- Catches a folded drone arm for transport, by the vertical 20 mm tube that hangs from it.
- Datum: top centre of a landing leg's socket; x outboard, y rearward, z up. The leg leans 19° outward on its way down.
- Fixing: the socket's flat outboard face, 15 mm from the leg's axis, with one M4 screw 32 mm down that axis. From 16 to 48 mm down, the socket is 30 mm square with corners of 7 mm radius; above that it is 60 mm wide.
- The folded tube stands at x = 120.9, y = 39.5 and arrives moving inboard. A block above it ends at z = −46.5. An 8 mm hose slopes in from the front and hangs 22 mm inboard of the tube; beside the tube it stays below z = −64.5.
- The arm weighs about 2.8 kg and hinges 614 mm away. It must snap in and pull out by hand, and stay put on farm tracks.
- Sun, rain and spray.
- 200 a year.

A leaning face, an offset tube and a spring jaw make an awkward shape to mould, and 200 a year won't pay for the tool. Printed PA12 is tough enough to flex and needs none.

The jaw is a ring with a 20.6 mm bore and a 3.2 mm wall, open outboard because the tube comes from there. Its mouth is 17.8 mm where the flare meets the bore, so each side springs 1.1 mm to let the 20 mm tube through. Flared lips guide it in. The jaw is 10 mm high, with its top at z = −54.5, 8 mm under the block.

A tapering arm joins it to a pad 10 mm thick that lies flat on the socket's leaning face. One screw alone would let the clip turn, so two cheeks reach back round the socket's sides and hold it square.

It is printed with z upward, so the jaw's ring lies within the layers and its bending doesn't pull them apart.

The model, in build123d:

```python
"""Right fold clip."""

from math import atan, cos, degrees, radians, sin, tan
from build123d import *

def sind(a): return sin(radians(a))


def cosd(a): return cos(radians(a))


def tand(a): return tan(radians(a))


UP = (Align.CENTER, Align.CENTER, Align.MIN)
BOTH = (1, -1)
CUT = Mode.SUBTRACT
CLEAR = {3: 3.4, 4: 4.5, 5: 5.5, 8: 8.2}
ROTOR_R = 990
ARM_Z = 580
SWEEP = 10
HUB_Y = ROTOR_R * (sind(30) - cosd(30) * tand(SWEEP))  # where the three arms of a hub meet
SIDE_REACH = ROTOR_R * cosd(30) / cosd(SWEEP)
FRONT_TUBE = 580
RAIL_H = 50
RAIL_LOW = ARM_Z - RAIL_H / 2
PLATE_T = 2.5
BELLY_Z = RAIL_LOW - PLATE_T
LEG_X = 146
LEG_Y = 200
KNUCKLE_D = 48.9
PIN_Y = 14
RELIEF = 12.5
LUG_R = KNUCKLE_D / 2 - PIN_Y
FOLD = 2 * degrees(atan(RELIEF / LUG_R))
TUBE_FROM = 18
TUBE_END = -16
STEM_D = 20
SPLAY = 19
SOCKET_W = 30
SOCKET_SCREW = 32
CLIP_Z, CLIP_T, CLIP_PAD, JAW_T, JAW_MOUTH = 488, 10, 10, 3.2, 17.6  # fold clips


def along(x, y=0, z=0):
    """A plane whose z runs along +x."""
    return Plane((x, y, z), x_dir=(0, 1, 0), z_dir=(1, 0, 0))


def hinge_at(reach, tube):
    return reach + TUBE_END - tube - TUBE_FROM


def folded_stem():
    """Where the hanger stem of the front right arm stands when the arm is folded."""
    hinge = hinge_at(SIDE_REACH, FRONT_TUBE)
    return (Pos(0, -HUB_Y) * Rot(0, 0, -SWEEP) * Pos(hinge, PIN_Y) * Rot(0, 0, FOLD) * Pos(SIDE_REACH - hinge, -PIN_Y)).position


hand = 1

stem = folded_stem()
jaw, bore = Vector(stem.X - LEG_X, hand * (stem.Y - LEG_Y)), STEM_D / 2 + 0.3
face = Rot(0, -SPLAY, 0) * Pos(SOCKET_W / 2, 0, -SOCKET_SCREW)
foot = (BELLY_Z - CLIP_Z - CLIP_T) * tand(SPLAY) + (SOCKET_W / 2 + CLIP_PAD) / cosd(SPLAY)
with BuildPart() as clip:
    with Locations(face * Pos(0, 0, 11)):
        Box(CLIP_PAD, SOCKET_W + 6, 54, align=(Align.MIN, Align.CENTER, Align.MAX))
        with Locations(*[(0, s * (SOCKET_W / 2 + 1.6), 0) for s in BOTH]):
            Box(10, 2.8, 24, align=(Align.MAX, Align.CENTER, Align.MAX))
    with BuildSketch(Plane.XY.offset(CLIP_Z - BELLY_Z)):
        Polygon(*[(foot - 0.5, hand * -9), (jaw.X - bore - 1, jaw.Y - hand * 5), (jaw.X - bore - 1, jaw.Y + hand * 5), (foot - 0.5, hand * 9)][::hand], align=None)
        with Locations(jaw):
            Circle(bore + JAW_T)
            Circle(bore, mode=CUT)
            Rectangle(STEM_D, JAW_MOUTH, align=(Align.MIN, Align.CENTER), mode=CUT)
            Polygon((5, -JAW_MOUTH / 2), (15, -JAW_MOUTH / 2 - 5), (15, JAW_MOUTH / 2 + 5), (5, JAW_MOUTH / 2), align=None, mode=CUT)
    extrude(amount=CLIP_T)
    with Locations(face * along(0).location):
        Cylinder(CLEAR[4] / 2, CLIP_PAD, align=UP, mode=CUT)

result = clip.part
```
